A NEMA 23 stepper of about 1 kg has to hang on the side of a stage's end housing, in line with the drive shaft. Take the housing's side face and the shaft's axis as datum.

Housing: a 20 mm register, 1.5 mm deep, and three M4 threads, one 20 mm from the axis away from the rail, two 15 mm toward the rail and 13 mm above and below. The 12 mm drive shaft ends 27 mm out. A clamp coupling, 32 mm across, lies from 12 to 46 mm out. Its clamp screws, 16 and 42 mm out, must be reached with the stage on its bed. It tolerates almost no offset.

Motor: 38.1 mm spigot, four M4 on a 47.14 mm square, sides level with the bed, which is 31 mm below the axis. Its 21 mm shaft should enter the hub that lies 30 to 46 mm out by at least 7 mm. 3,000 a year.

The shaft lengths fix the reach. At 59 mm, the motor's shaft enters its hub by 8 mm.

I die cast the flange in A380 as a tube, 50 mm across at the housing, that ends in a plate 56 mm square and 5.5 mm thick. The plate clears the bed by 3 mm. The bore opens toward the motor with its draft and is still about 35 mm wide at the bottom, around a 32 mm coupling. Flutes in its wall let the three housing screws and their key pass.

Alignment starts with machining. The 38.18 mm pilot is bored first, and the 19.95 mm spigot is cut true to it, within a 0.03 mm zone. The fits still leave play, 0.05 mm in the housing and up to 0.13 mm at the motor, so the shafts can stand 0.1 mm apart, too much for this coupling. The motor's screws are therefore left just short of tight until the coupling is clamped and has been turned a few times, which draws the motor into line; only then are they tightened. Two windows, 19 x 45 mm, are milled through the tube and reach both clamp screws. They face two corners of the plate, so one looks up at 45 degrees.

The model, in build123d:

```python
"""Motor flange.

Z runs along the shaft's axis from the housing's side face to the motor. The part is drawn turned by 45 degrees,
with its windows along X; on the stage, X points away from the rail and 45 degrees down.
"""

import math
from build123d import *

CLEAR = {3: 3.4, 4: 4.5, 5: 5.5}
STOCK = 0.5  # left on die castings where they are machined
CORE_DRAFT = 2
CAST_R = 0.8
EYE_D = 20
MOUNT_HOLES = [(20, 0), (-15, 13), (-15, -13)]  # the housing's M4 threads: away from the rail, up
FLANGE_L, FLANGE_T, FLANGE_FLOOR, FLANGE_SEAT, FLANGE_TURN = 59, 5.5, 4.5, 3, 45
FLANGE_DRAFT, FLANGE_CORE_DRAFT = 0.7, 1.3
SPIGOT_D, SPIGOT_L, FLANGE_HOLE = EYE_D - 0.05, 1.2, 15
TUBE_D, TUBE_EDGE_R, ACCESS_D = 50, 3, 7.4
TUBE_L = FLANGE_L - FLANGE_T
TUBE_FLARE = TUBE_L * math.tan(math.radians(FLANGE_DRAFT))
NEMA_SIDE, NEMA_R, NEMA_PILOT, NEMA_HOLES, PILOT_DEEP = 56, 2, 38.18, 47.14, 4  # NEMA 23, whose spigot is 38.05 to 38.15
PORTHOLE_W, PORTHOLE_L, PORTHOLE_Z, PORTHOLE_R = 19, 45, 29, 3.5
STAR_SIDE = 60
STAR_SEAT_D = 50
STAR_SEAT_R = 0.5
SERVO_PCD = 70
UP = (Align.CENTER, Align.CENTER, Align.MIN)
DOWN = (Align.CENTER, Align.CENTER, Align.MAX)
SIDES = (-1, 1)


def slope(angle):
    return math.tan(math.radians(angle))


def corners(x, y):
    return [(i * x, j * y) for i in SIDES for j in SIDES]


def drafted(plane, w, h, r, length, angle, end_r=0):
    """A block with round corners that stands on the plane and narrows by the draft angle."""
    more = max(-length * slope(angle), 0)  # a block that widens is drawn back from its far end
    with BuildPart() as block:
        with BuildSketch(Plane(plane.offset(length).origin, plane.x_dir, -plane.z_dir) if more else plane):
            RectangleRounded(w + 2 * more, h + 2 * more, r + more)
        extrude(amount=length, taper=abs(angle))
        if end_r:
            fillet(block.faces().sort_by(Axis(plane.origin, plane.z_dir))[-1].edges(), end_r)
    return block.part


def across(x, way, y=0, z=0):
    """A plane square to X, facing that way, with its first axis along Y."""
    return Plane((x, y, z), x_dir=(0, 1, 0), z_dir=(way, 0, 0))


def turned(points, angle):
    c, s = math.cos(math.radians(angle)), math.sin(math.radians(angle))
    return [(x * c - y * s, x * s + y * c) for x, y in points]


FLANGE_SCREWS = turned(MOUNT_HOLES, FLANGE_TURN)
NEMA_SCREWS = turned(corners(NEMA_HOLES / 2, NEMA_HOLES / 2), FLANGE_TURN)


def flange_room(pilot):
    """The bore as cast, with a flute down to each screw for its head and the key."""
    top = FLANGE_L + STOCK
    mouth = pilot / 2 - STOCK / 2
    flute = drafted(Plane.XY.offset(FLANGE_SEAT), 1.8 * ACCESS_D, ACCESS_D, ACCESS_D / 2 - 0.1, top - FLANGE_SEAT, -FLANGE_DRAFT)
    with BuildPart() as room:
        with Locations((0, 0, FLANGE_FLOOR)):
            Cone(mouth - (top - FLANGE_FLOOR) * slope(FLANGE_CORE_DRAFT), mouth, top - FLANGE_FLOOR, align=UP)
            fillet(room.edges().group_by(Axis.Z)[0], CAST_R)
            deep = FLANGE_FLOOR + SPIGOT_L
            Cone(FLANGE_HOLE / 2, FLANGE_HOLE / 2 + deep * slope(2 * CORE_DRAFT), deep, align=DOWN)
        with Locations(*[Location((x, y, 0), math.degrees(math.atan2(y, x))) * Pos(-0.4 * ACCESS_D, 0) for x, y in FLANGE_SCREWS]):
            add(flute)
    return room.part


def flange_casting(tube, edge_r, plate, pilot, foot=-STOCK):
    """tube: its section at the plate, from which it narrows by the draft down to its foot."""
    room = flange_room(pilot)
    with BuildPart() as casting:
        extrude(Plane.XY.offset(TUBE_L) * tube, amount=foot - TUBE_L, taper=FLANGE_DRAFT)
        fillet(casting.edges().group_by(Axis.Z)[0], edge_r)
        if foot > 0:
            with BuildSketch(Plane.XY.offset(foot)):
                Circle(STAR_SEAT_D / 2)
            extrude(amount=-foot - STOCK, taper=2 * CORE_DRAFT)
            fillet(casting.faces().filter_by(Plane.XY).sort_by(Axis.Z)[1].inner_wires()[0].edges(), STAR_SEAT_R)
        Cylinder(SPIGOT_D / 2 + STOCK, SPIGOT_L, align=DOWN)
        extrude(Plane.XY.offset(FLANGE_L + STOCK) * plate, amount=-FLANGE_T - STOCK, taper=CORE_DRAFT)
        fillet(casting.faces().filter_by(Plane.XY).sort_by(Axis.Z)[-2].inner_wires()[0].edges(), CAST_R)
        add(room, mode=Mode.SUBTRACT)
    return casting.part


def motor_flange_casting():
    with BuildSketch() as tube:
        Circle(TUBE_D / 2 + TUBE_FLARE)
    with BuildSketch() as plate:
        RectangleRounded(NEMA_SIDE, NEMA_SIDE, NEMA_R, rotation=FLANGE_TURN)
    return flange_casting(tube.sketch, TUBE_EDGE_R, plate.sketch, NEMA_PILOT)


casting = motor_flange_casting()
pilot = NEMA_PILOT
window = PORTHOLE_W
screws = NEMA_SCREWS

with BuildPart() as flange:
    add(casting)
    split(bisect_by=Plane.XY.offset(FLANGE_L), keep=Keep.BOTTOM)
    with BuildSketch():
        Circle(SERVO_PCD / 2)
        Circle(SPIGOT_D / 2, mode=Mode.SUBTRACT)
    extrude(amount=-SPIGOT_L, mode=Mode.SUBTRACT)
    with Locations((0, 0, FLANGE_L)):
        Hole(pilot / 2, PILOT_DEEP)
        with Locations(*screws):
            Hole(4 / 2, FLANGE_T)
    with Locations(*FLANGE_SCREWS):
        Hole(CLEAR[4] / 2, FLANGE_SEAT)
    with BuildSketch(across(0, 1, z=PORTHOLE_Z)):  # windows, through which the coupling is tightened
        RectangleRounded(window, PORTHOLE_L, PORTHOLE_R)
    extrude(amount=STAR_SIDE, both=True, mode=Mode.SUBTRACT)

result = flange.part
```
